An 84 kg battery is lowered by its handles into a vehicle hull, and this piece must find its place and keep it from sliding.

- Battery: 370 (x) x 480 (y), flat underneath, upright corners rounded to 8 mm. Its sockets begin 208 mm above its base.
- It stands over two aluminium floor tubes, 40 wide, running in y, with centres at x ±100 from the battery's middle.
- Clamp bars from above press it down; their rods enter nuts in the tubes at x ±100, y ±270. The nut heads are 13 mm across and must stay free.
- On a 25° slope the battery pushes sideways with 350 N in any direction.
- Water may drip in and must not stand under the battery.
- 20 needed a year.

The tubes carry the weight, so the tray only has to locate: a floor with four low lips, cut and folded from 3 mm 5052 aluminium and welded to the tubes.

The lips stand 4 mm off the battery on every side. That equals the inside bend radius, so the battery, once centred, sits wholly on the flat and not on a bend. It also gives some room when 84 kg comes down on its handles. The lips are 40 high, far below the sockets. If the whole 350 N meets the top of a short lip, it bends most where it runs into the floor, 38.5 lower: 350 x 38.5 / (350 x 3²/6) = 26 MPa.

The lips stop short of the corners, so each folds freely and no corner needs welding. With its lips the tray reaches y ±247, clear of the nut heads. Between the tubes the floor carries nothing, so a 120 x 340 window there saves weight and lets water fall through.

The part in build123d (millimetres):

```python
"""Battery tray."""

import math
from functools import cache
from build123d import *

SHEET, SHEET_BEND = 3, 4
TUBE = 40
BATTERY = (370, 480, 320)
BAR_X = (112, 312)
TRAY_LIP = 40


def rounded(points):
    """The face inside a polygon of (x, y) or (x, y, corner radius)."""
    spots, bends = [Vector(*p[:2]) for p in points], []
    for k, point in enumerate(points):
        here, r = spots[k], point[2] if len(point) > 2 else 0
        back, ahead = (spots[k - 1] - here).normalized(), (spots[(k + 1) % len(spots)] - here).normalized()
        half = math.radians(back.get_angle(ahead)) / 2
        leg = r / math.tan(half)
        bends.append([here + back * leg, here + (back + ahead).normalized() * (r / math.sin(half) - r), here + ahead * leg] if r else [here])
    edges = []
    for bend, after in zip(bends, bends[1:] + bends[:1]):
        if len(bend) > 1:
            edges.append(Edge.make_three_point_arc(*bend))
        edges.append(Edge.make_line(bend[-1], after[0]))
    face = Face(Wire(edges))
    return face if face.normal_at().Z > 0 else -face


def folded(points, t, r):
    """The section of a sheet t thick that lies left of a polyline, bent with the inner radius r."""
    spots = [Vector(*p) for p in points]
    ways = [(b - a).normalized() for a, b in zip(spots, spots[1:])]
    right, left = [], []
    for here, before, after in zip(spots, ways[:1] + ways, ways + ways[-1:]):
        turn = before.cross(after).Z
        over = here + Vector(0, 0, 1).cross(before + after) * (t / (1 + before.dot(after)))
        radii = (0, 0) if abs(turn) < 1e-9 else (r + t, r) if turn > 0 else (r, r + t)
        right.append((here.X, here.Y, radii[0]))
        left.append((over.X, over.Y, radii[1]))
    return rounded(right + left[::-1])


@cache
def make_battery_tray():
    with BuildPart() as tray:
        for plane, along, across in ((Plane.XZ, *BATTERY[:2]), (Plane.YZ, *BATTERY[1::-1])):
            reach = along / 2 + SHEET + SHEET_BEND
            extrude(plane * folded([(-reach, TRAY_LIP), (-reach, 0), (reach, 0), (reach, TRAY_LIP)], SHEET, SHEET_BEND), across / 2 - 10, both=True)
        with BuildSketch():
            RectangleRounded(BAR_X[1] - BAR_X[0] - 2 * TUBE, BATTERY[1] - 140, 20)
        extrude(amount=SHEET, mode=Mode.SUBTRACT)
    return tray.part


result = make_battery_tray()
```
